This is the back of a toy stunt car's body, which rolls over between two pairs of wheels. Datum: middle of the joint with the belly; x across, y to the rear, z up.

- Joint at z = 0. Half widths: 13.3 at y -64, 28.2 at -50, 40.8 at -31, 44.8 at -10, 40.8 at 13, 33 at 34, 14.2 at 64.
- Screws of 2.3 mm come up through the belly at (±14.6, ±41) and (±18.3, ±61.6), 6.5 mm past the joint.
- At each end a collar, its rim 14.4 mm from (0, ±65, 0), makes half a turn about an axis that falls 19.5° outward. Beyond the rim it narrows along a stem 22.5° off that axis, from radius 12.9 at 6 mm from that point to 7.7 at 13.4 mm.
- Light strips fill both flanks up to z 3, from y -52 to 48.
- A trim panel, 98 x 54 x 1.5 mm, y -43 to 55, stands 0.5 proud. Its pegs, 2.5 mm across and 3 long, are at (±12, -4) and (±12, 26). They are staked hot, into heads 4.6 mm across and 1.1 high.
- 110 N presses down at (0, 12).
- Rolled over, the floor is 38 mm from the joint. On the way, at 140° of roll, it is 42 mm below the middle of the joint, and the flanks come nearest to it.
- 200,000 a year.

A closed, curved skin with bosses, at this volume, is a moulding. ABS at 1.5 mm is tough enough for a toy and takes the screws directly.

The panel lies in a recess 1 mm deep. The wall dips under it, so it keeps its thickness, and the panel also hides the gate mark on the crown. Four sleeves with 2.65 mm holes take its pegs, whose staked heads hold the panel down.

Each end is a dome of 16.5 mm radius, 15 inside, which leaves 0.6 mm round the collar's rim. Its mouth is cut square to the twist axis, 7.7 mm from the centre, so the opening looks the same to the collar at every angle. The collar's cone passes the mouth's inner edge more closely than the rim passes the dome, with 0.24 mm to spare.

The joint edge steps up 3.1 mm over the light strips. Four screw bosses stand inside. The two rear ones lie partly under the panel. Ended like the front ones, 0.75 mm under the skin, they would stand up to 0.15 mm proud of the recess, and the flat tops of the rear sleeves nearly 0.1 mm, so the panel couldn't lie flat. The recess is therefore cut through bosses and sleeves too, which leaves its floor smooth. The four at the ends lie outside the narrowing skin, so a 2.6 mm web ties each to it. Their pilot holes are 7 mm deep for 6.5 mm of screw. A raised ridge frames the panel's front half and rises to a fin on each side. The fins pass the floor by only 2.5 mm as the body rolls over, so they can't grow.

CAD program (FreeCAD, mm):

```python
"""Upper shell."""

import math

import FreeCAD as App
import Part
from FreeCAD import Vector

DOME_Y = 65                         # the dome's centre, which lies on the twist axis
TILT = 19.5                         # slope of the twist axis
WALL = 1.5
DRAFT = 0.7
LEAST_DRAFT = 0.6
PILOT_D = 1.84
BOSS_D = 4.6
PLAY, FIT = 0.2, 0.15               # clearance at the panel's edge and the light strips; the closer one for the panel's pegs
BODY_ROWS = [(-64, 13.3, 14.6, 2, 13.5, 2), (-58, 19.8, 17.6, 2, 16.8, 2), (-50, 28.2, 20.8, 2, 19.2, 2.1), (-42, 34.7, 23.2, 2, 21, 2.2),
             (-31, 40.8, 25.3, 2, 22.8, 2.4), (-20, 44, 27, 2, 24.3, 2.7), (-10, 44.8, 28.3, 2.05, 25.5, 3.1), (2, 43.4, 29.6, 2.15, 26.2, 3.4),
             (13, 40.8, 30, 2.25, 26.2, 3.4), (24, 37.3, 29.3, 2.25, 25, 3.1), (34, 33, 27.3, 2.25, 23.3, 2.8), (45, 27.2, 23.6, 2.3, 20.6, 2.5),
             (55, 21.1, 18.8, 2.4, 17, 2.2), (64, 14.2, 13.4, 2.3, 13, 2)]
DOME_R, MOUTH = 16.5, 7.7           # the mouth is cut square to the twist axis, this far from the centre
FACET = {1: ((0.71, -0.24, 0.66), 38.1), -1: ((0.66, -0.3, -0.69), 40.2)}       # flat cheeks of back and belly: normal, distance
DENT, DENT_TIP, DENT_DEPTH = [(25, -44, 13), (40.5, -19, 7.5), (34, -15.5, 16.5)], (33.5, -27, 12), 1.6
SCOOP_AT, SCOOP_WAY, SCOOP_R = (22.2, 45, 11), (0.77, 0.45, 0.45), 250
RIDGE = [(0, -49.5, 1.1), (6.5, -47.8, 1.1), (11.5, -43, 1.1), (15.5, -36.5, 1.3), (19.7, -27.5, 1.6), (24.3, -16, 2.5), (28.6, -5, 3.6), (32.5, 3.5, 3.4), (36.5, 10.5, -0.8)]     # x, y, height
BEAD = [(0, -46.2, 0.6), (5.8, -44.5, 0.6), (9.8, -40, 0.6), (13.4, -34.2, 0.7), (17.2, -26.4, 0.8), (21.8, -15.2, 0.8), (26.1, -4.2, 0.8), (29.4, 4.5, 0.6), (32.4, 12.5, -0.8)]      # inside the ridge
RIDGE_SECTION, BEAD_SECTION = (1.4, 4.8, 7), (0.9, 2, 2.6)          # width of top and foot, and the depth between them
TAIL, TAIL_SUNK = [(11.5, 54), (10.2, 63)], 0.4                     # the flute from the panel's end to the rear dome
PANEL = [(0, -43), (5.5, -40.8), (11.4, -32.4), (18.4, -17.6), (24.3, -2.8), (27, 11), (25, 21.8), (18.1, 36.6), (13.9, 46.4), (11.7, 55)]
PANEL_SUNK = 1
PANEL_PEGS, PEG_D, PEG_L = [(x, y) for x in (-12, 12) for y in (-4, 26)], 2.5, 3
STRIP_Y = (-52, 48)
STRIP_HALF = 3
STRIP_NOTCH = STRIP_HALF + PLAY / 2
LUGS = [(x, y) for x in (-18.3, 18.3) for y in (-61.6, 61.6)]
LUG_UP = 7.8
BODY_SCREWS = [(x, y) for x in (-14.6, 14.6) for y in (-41, 41)]


def slope(degrees):
    return math.tan(math.radians(degrees))


def post(at, d, z0, z1, draft=DRAFT):
    """A boss or cored hole along z: d across at z0, widening toward z1."""
    length = abs(z1 - z0)
    return Part.makeCone(d / 2, d / 2 + length * slope(draft), length, Vector(*at, z0), Vector(0, 0, math.copysign(1, z1 - z0)))


def pilot(at, mouth, floor, d=PILOT_D):
    """The cored hole for a tapping screw, from its mouth to its floor along z."""
    return post(at, d, mouth, floor, -LEAST_DRAFT)


def loop(points):
    """A closed wire of straight edges."""
    return Part.Wire([Part.makeLine(a, b) for a, b in zip(points, points[1:] + points[:1])])


def block(xs, ys, z0, z1, draft=DRAFT):
    """A rib or pocket along z: xs by ys at z0, widening toward z1."""
    (x0, x1), (y0, y1) = sorted(xs), sorted(ys)
    sections = []
    for z, grow in ((z0, 0), (z1, abs(z1 - z0) * slope(draft))):
        sections.append(loop([Vector(x0 - grow, y0 - grow, z), Vector(x1 + grow, y0 - grow, z),
                              Vector(x1 + grow, y1 + grow, z), Vector(x0 - grow, y1 + grow, z)]))
    return Part.makeLoft(sections, True, True)


def prism(face, z0, z1):
    return face.translated(Vector(0, 0, z0)).extrude(Vector(0, 0, z1 - z0))


def polygon(points):
    return Part.Face(loop(points))


def pyramid(tip, rim):
    """A faceted dent; its sides run on past the rim."""
    base = [tip + (p - tip) * 1.4 for p in rim]
    return Part.Solid(Part.Shell([polygon(base[::-1]), *(polygon([tip, base[k - 1], base[k]]) for k in range(len(rim)))]))


def shield(half):
    """A rounded outline from its tip along its left half, mirrored, and closed by a straight edge."""
    points = [Vector(*p) for p in [(-x, y) for x, y in half[:0:-1]] + half]
    curve = Part.BSplineCurve()
    curve.interpolate(points)
    return Part.Face(Part.Wire([curve.toShape(), Part.makeLine(points[-1], points[0])]))


def clamped_spline(points, first, last):
    """A cubic spline through points one parameter unit apart, with the given derivatives at its ends."""
    n = len(points) - 1
    shares, parts = [0.0], [first]
    for i in range(1, n):
        share = 1 / (4 - shares[-1])
        parts.append(((points[i + 1] - points[i - 1]) * 3 - parts[-1]) * share)
        shares.append(share)
    rates = [last]
    for i in range(n - 1, -1, -1):
        rates.append(parts[i] - rates[-1] * shares[i])
    rates = rates[::-1]
    poles = [points[0], points[0] + first * (1 / 3)]
    poles += [points[i] * 2 - points[i + 1] + (rates[i] * 2 + rates[i + 1]) * (1 / 3) for i in range(1, n)]
    poles += [points[n] - last * (1 / 3), points[n]]
    curve = Part.BSplineCurve()
    curve.buildFromPolesMultsKnots(poles, [4] + [1] * (n - 1) + [4], [float(k) for k in range(n + 1)], False, 3)
    return curve.toShape()


def ball(radius, centre, x_dir, z_dir):
    """A sphere with its poles along z_dir and its seam toward x_dir."""
    sphere = Part.makeSphere(radius)
    sphere.Placement = App.Placement(centre, App.Rotation(x_dir, z_dir.cross(x_dir), z_dir, "ZXY"))
    return sphere


def around(middle, size):
    return middle - size / 2, middle + size / 2


ENDS = (App.Placement(), App.Placement(Vector(0, 0, 0), App.Rotation(Vector(0, 0, 1), 180)))        # front and rear
NECK = App.Placement(Vector(0, -DOME_Y, 0), App.Rotation(Vector(1, 0, 0), TILT))    # in the body: y runs inward along the front twist axis


def body_row(y):
    """The row at y, on a smooth curve through BODY_ROWS."""
    k = min(max(sum(r[0] <= y for r in BODY_ROWS) - 1, 0), len(BODY_ROWS) - 2)
    before, a, b, after = (BODY_ROWS[min(max(i, 0), len(BODY_ROWS) - 1)] for i in range(k - 1, k + 3))
    h, t = b[0] - a[0], (y - a[0]) / (b[0] - a[0])
    rate = lambda p, q, i: (q[i] - p[i]) / (q[0] - p[0])
    return [(1 + 2 * t) * (1 - t) ** 2 * a[i] + t * (1 - t) ** 2 * h * rate(before, b, i) + t * t * (3 - 2 * t) * b[i] + t * t * (t - 1) * h * rate(a, after, i) for i in range(1, 6)]


def body_size(y, side, inset=0.0):
    """Half width, height and fullness of the back (side 1) or the belly (-1), that far under the skin."""
    row, ahead, behind, k = body_row(y), body_row(y - 1), body_row(y + 1), 1 if side > 0 else 3
    return (*(row[i] - inset * math.hypot(1, (behind[i] - ahead[i]) / 2) for i in (0, k)), row[k + 1])


def skin_z(x, y, side):
    half, high, full = body_size(y, side)
    return side * ((high + 1) * (1 - (abs(x) / half) ** full) ** (1 / full) - 1)


def body_section(y, side, inset):
    """Half an oval that starts 1 past the seam and leans in from there, for draft."""
    half, high, full = body_size(y, side, inset)
    lean, turns = slope(1) * high, [k * math.pi / 200 for k in range(201)]
    rise = [math.sin(t) ** (2 / full) if 0 < k < 200 else 0 for k, t in enumerate(turns)]
    fine = [Vector((half - lean * r) * math.copysign(abs(math.cos(t)) ** (2 / full), math.cos(t)), y, side * ((high + 1) * r - 1)) for t, r in zip(turns, rise)]
    run = [0.0]
    for a, b in zip(fine, fine[1:]):
        run.append(run[-1] + (b - a).Length)
    points = [fine[0]]
    for k in range(1, 10):
        s = run[-1] * k / 10
        i = sum(r <= s for r in run) - 1
        points.append(fine[i] + (fine[i + 1] - fine[i]) * ((s - run[i]) / (run[i + 1] - run[i])))
    points.append(fine[-1])
    ways = [Vector(-lean, 0, way * side * high).normalize() * (run[-1] / 10) for way in (1, -1)]
    return Part.Wire([clamped_spline(points, *ways), Part.makeLine(points[-1], points[0])])


def egg(side, inset=0.0):
    first, last = BODY_ROWS[0][0], BODY_ROWS[-1][0]
    return Part.makeLoft([body_section(first + (last - first) * k / 16, side, inset) for k in range(17)], True, False, False, 8)


def cheek(side, inset):
    """What lies outside the flat cheek on the left, with the three-sided dent of the back."""
    way = Vector(*FACET[side][0]).normalize()
    origin = way * (FACET[side][1] - inset)
    cut = Part.makeBox(120, 120, 12, Vector(-60, -60, 0))
    cut.Placement = App.Placement(origin, App.Rotation(Vector(0, 0, 1), way))
    if side > 0:
        on = lambda p: Vector(*p) - way * (Vector(*p) - origin).dot(way)
        cut = cut.fuse(pyramid(on(DENT_TIP) - way * DENT_DEPTH, [on(p) for p in DENT]))
    return cut


def body_form(side, inset=0.0, flute=None):
    """The solid back or belly, that far under the skin: egg, domes, cheeks and the scoops behind.
    A flute is cut before the domes are added, so that it ends at them."""
    outside = cheek(side, inset)
    form = egg(side, inset).cut([outside, outside.mirror(Vector(0, 0, 0), Vector(1, 0, 0))])
    if side > 0:
        for hand in (1, -1):
            at, way = Vector(hand * SCOOP_AT[0], *SCOOP_AT[1:]), Vector(hand * SCOOP_WAY[0], *SCOOP_WAY[1:]).normalize()
            form = form.cut(ball(SCOOP_R + inset, at + way * SCOOP_R, way, way.cross(Vector(0, 0, 1)).normalize()))
    if flute:
        form = form.cut(flute)
    return form.fuse([dome(side, inset).transformed(end.toMatrix()) for end in ENDS])


def mouths():
    return [Part.makeBox(80, 30, 80, Vector(-40, -MOUTH - 30, -40)).transformed((end * NECK).toMatrix()) for end in ENDS]


def strip_notch(side):
    """The gap for both light strips, and all that lies beyond the seam."""
    ys = (STRIP_Y[0] - PLAY, STRIP_Y[1] + PLAY)
    return [block((-70, 70), ys, side * STRIP_NOTCH, -side, 4), block((-70, 70), (-100, 100), 0, -side * 30, 0)]


def horseshoe(half, section):
    """A rib round the panel; the outer one rises to a fin on each side."""
    path, sections, (narrow, wide, deep) = [(-x, y, h) for x, y, h in half[:0:-1]] + half, [], section
    for k, (x, y, high) in enumerate(path):
        along = (Vector(*path[min(k + 1, len(path) - 1)][:2]) - Vector(*path[max(k - 1, 0)][:2])).normalize()
        across, top = Vector(along.y, -along.x, 0), Vector(x, y, skin_z(x, y, 1) + high)
        sections.append(loop([top + across * (hand * w / 2) - Vector(0, 0, drop) for hand, w, drop in ((1, narrow, 0), (1, wide, deep), (-1, wide, deep), (-1, narrow, 0))]))
    return Part.makeLoft(sections, True, False, False, 8)


def dome(side, inset=0.0):
    """The front dome; ENDS[1] turns it to the rear."""
    return ball(DOME_R - inset, Vector(0, 0, 0), Vector(0, 0, -side), Vector(0, 1, 0)).transformed(NECK.toMatrix())


def panel_outline(grow):
    """The panel's outline, that much larger all round."""
    ring, points = [(-PANEL[1][0], PANEL[1][1]), *PANEL, PANEL[-1]], []
    for before, point, after in zip(ring, ring[1:], ring[2:]):
        along = (Vector(*after) - Vector(*before)).normalize()
        points.append((point[0] + grow * along.y, point[1] - grow * along.x + grow * (point == PANEL[-1])))
    return shield(points)


def peg_end(at):
    return skin_z(*at, 1) - PANEL_SUNK - PEG_L


def make_upper_shell():
    skin = egg(1)
    room = body_form(1, WALL)
    room = room.cut(prism(panel_outline(WALL), 8, 40).cut(egg(1, WALL).translated(Vector(0, 0, -PANEL_SUNK))))      # the wall follows the panel's recess

    tail = polygon([Vector(*p) for p in [*TAIL, *((-x, y) for x, y in TAIL[::-1])]])
    shell = body_form(1, flute=prism(tail, 8, 40).cut(skin.translated(Vector(0, 0, -TAIL_SUNK))))
    shell = shell.fuse(horseshoe(BEAD, BEAD_SECTION))
    shell = shell.fuse(horseshoe(RIDGE, RIDGE_SECTION))
    shell = shell.fuse([post(at, BOSS_D, LUG_UP, -1) for at in LUGS])
    shell = shell.fuse([block((math.copysign(13, x), x), around(y, 2.6), LUG_UP - 0.4, -1) for x, y in LUGS])
    shell = shell.cut(room)
    shell = shell.cut([*mouths(), *strip_notch(1)])
    # screw bosses, and sleeves for the panel's pegs
    mid_wall = body_form(1, WALL / 2)
    shell = shell.fuse([post(at, BOSS_D, 0, 30).cut(pilot(at, 0, 30)).common(mid_wall) for at in BODY_SCREWS])
    shell = shell.fuse([post(at, 2 * PEG_D, peg_end(at), skin_z(*at, 1) - PANEL_SUNK - WALL / 2) for at in PANEL_PEGS])
    # the panel's recess is cut after them, so that none stands proud of its floor
    shell = shell.cut(prism(panel_outline(PLAY), 8, 40).cut(skin.translated(Vector(0, 0, -PANEL_SUNK))))
    shell = shell.cut([post(at, PEG_D + FIT, peg_end(at), 40, LEAST_DRAFT) for at in PANEL_PEGS])
    shell = shell.cut([pilot(at, 0, LUG_UP - 0.8) for at in LUGS])
    return shell.removeSplitter()


result = make_upper_shell()
Part.show(result)
```
